Two of these carry an electronics box of about 2.5 kg inside the frame of a field robot. Each one bridges the 110 mm between the facing sides of two stainless frame tubes. Measured from the middle of that gap, rubber mounts with 15 mm feet stand on it at -38 and +30 mm, each held by an M5 screw from below. A foam cushion with a 20 × 20 mm foot sits under the middle and steadies a battery, whose top is 14 mm lower. Rough ground can load the box to 5 g, which is 61 N for each piece. Expect rain and mud; 480 are needed a year.

This is a short bridge with two screws, so a flat 304 strip is enough, laser-cut and welded between the tubes. Its length is the full 110 mm gap. A width of 20 mm takes the 15 mm mount feet and the cushion's foot.

At 3.42 mm thick, and with 61 N taken at mid-span on free ends, the moment is 1.7 Nm. Across a 5.5 mm hole that gives about 60 MPa; the welded ends lower it further. The holes are plain clearance holes, because the thread is in the mounts.

They lie unevenly about the middle, as the mounts do, so the welding jig must fix which end goes where.

The model, in build123d:

```python
"""Box strap."""

from functools import cache
from build123d import *

HEAVY = 3.42
CLEAR = {3: 3.4, 4: 4.5, 5: 5.5, 6: 6.6, 8: 9}
TUBE = 25
FRAME_X = 80
CROSS_LENGTH = 2 * (FRAME_X - TUBE)
MOUNT_XS = (-38, 30)


def outline(*corners):
    """A flat shape through corners (x, y), or (x, y, r) where they are rounded."""
    with BuildSketch() as shape:
        Polygon(*[c[:2] for c in corners], align=None)
        for x, y, r in (c for c in corners if len(c) == 3):
            fillet(shape.vertices().sort_by_distance((x, y, 0))[0], r)
    return shape.sketch


def oblong(x0, x1, y0, y1, r=0):
    return outline(*[(x, y, r) if r else (x, y) for x, y in ((x0, y0), (x1, y0), (x1, y1), (x0, y1))])


def prism(shape, start, end, plane=Plane.XY, mode=Mode.ADD):
    extrude(plane.offset(start) * shape, end - start, dir=plane.z_dir, mode=mode)


def block(x0, x1, y0, y1, z0, z1, r=0, mode=Mode.ADD):
    prism(oblong(x0, x1, y0, y1, r), z0, z1, mode=mode)


def pierce(spots, d):
    with Locations(*spots):
        Hole(d / 2)


@cache
def make_box_strap():
    with BuildPart() as strap:
        block(-CROSS_LENGTH / 2, CROSS_LENGTH / 2, -10, 10, 0, HEAVY)
        pierce([(x, 0) for x in MOUNT_XS], CLEAR[5])
    return strap.part


result = make_box_strap()
```
